Please design the chest housing for an exoskeleton's sensors and controls. Datum: middle of its back, on a flat 1.5 mm panel; x to the wearer's left, y up, z forward.

Buckles above and below leave y = ±16.2 free up to z = 8.5. The panel has screw holes at x = ±24 for 2.9 × 9.5 tapping screws from behind.

It holds:
- a laser sensor at x = 0, body 30 × 16 × 12, two 9 mm lenses at ±6.5, looking forward;
- an ultrasonic sensor at x = 43, 16 mm nose, body 22 × 20 × 10, looking forward;
- a 16 mm stop button on the right end, 28 deep, with a 20 mm nut;
- a 104 × 15 stick-on keypad on top, tail 20 × 1;
- a 12 × 7.5 buzzer at the left end.

Four cables, up to 3.4 mm thick, leave at the right along the panel. Dry use, with a hand slapping the button. 50 a year.

One open-backed box can hold everything, and the panel closes it. At 50 a year with openings on four sides, PA12 powder printing needs no tool and no supports.

The height is 30 mm, which leaves 1.2 mm to each buckle. With 2 mm walls, 26 mm remains inside, enough for the button's 20 mm nut. The depth of 28 mm gives the keypad its 15 mm on top. The length of 124 mm puts the button's 28 mm body clear of the nearer screw post.

Two 8 mm posts at x = ±24 have 2.4 mm pilots, 10 mm deep; the screws bite 8 mm after the panel.

In front are a 25 × 11 mm slot for both lenses and a 16.4 mm hole for the ultrasonic nose. The right end has a 16.2 mm hole, with a 13 × 3.6 mm notch at the panel for the cables. The top has a slot for the keypad's tail, and the left end a 3 mm sound hole.

The model, in build123d:

```python
"""Sensor pod."""

from build123d import *

POD_SIZE = (28, 124, 30)
POD_WALL = 2
POD_BOLT_Y = 24
ON = (Align.CENTER, Align.CENTER, Align.MIN)


def facing(point, normal):
    return Plane(point, z_dir=normal).location


def on_line(places):
    return [(x, 0) for x in places]


POD_NOTCH = (13, 3.6)  # way of the pod's leads
POD_DEEP, POD_W, POD_H = POD_SIZE
LASER = (30, 16, 12)
SONAR_D = 16
SONAR_X = 43
STOP_HOLE = 16.2
STOP_Z = 15.5
KEYPAD_TAIL = (20, 1, 6)
KEYPAD_TAIL_Z = 12
BUZZER_Z = 8
SOUND_HOLE = 3

with BuildPart() as pod:
    with BuildSketch():
        RectangleRounded(POD_W, POD_H, 5)
    extrude(amount=POD_DEEP)
    fillet(pod.edges().group_by(Axis.Z)[-1], 1.8)
    with BuildSketch():
        RectangleRounded(POD_W - 2 * POD_WALL, POD_H - 2 * POD_WALL, 3)
        with Locations(*on_line((-POD_BOLT_Y, POD_BOLT_Y))):
            Circle(4, mode=Mode.SUBTRACT)
    extrude(amount=POD_DEEP - POD_WALL, mode=Mode.SUBTRACT)
    with Locations(*on_line((-POD_BOLT_Y, POD_BOLT_Y))):
        Hole(1.2, 10)
    with Locations((SONAR_X, 0, POD_DEEP)):
        Hole(SONAR_D / 2 + 0.2, POD_WALL)
    with BuildSketch(Plane.XY.offset(POD_DEEP)):
        SlotOverall(LASER[0] - 5, LASER[1] - 5)
    extrude(amount=-POD_WALL, mode=Mode.SUBTRACT)
    with Locations(facing((-POD_W / 2, 0, STOP_Z), (1, 0, 0))):
        Hole(STOP_HOLE / 2, POD_WALL)
    with Locations(facing((POD_W / 2, 0, BUZZER_Z), (1, 0, 0))):
        Hole(SOUND_HOLE / 2, POD_WALL)
    with Locations((0, POD_H / 2, KEYPAD_TAIL_Z)):
        Box(KEYPAD_TAIL[0] + 1, 2 * POD_WALL, KEYPAD_TAIL[1] + 0.6, mode=Mode.SUBTRACT)
    with Locations((-POD_W / 2, 0)):
        Box(4 * POD_WALL, *POD_NOTCH, align=ON, mode=Mode.SUBTRACT)

result = pod.part
```
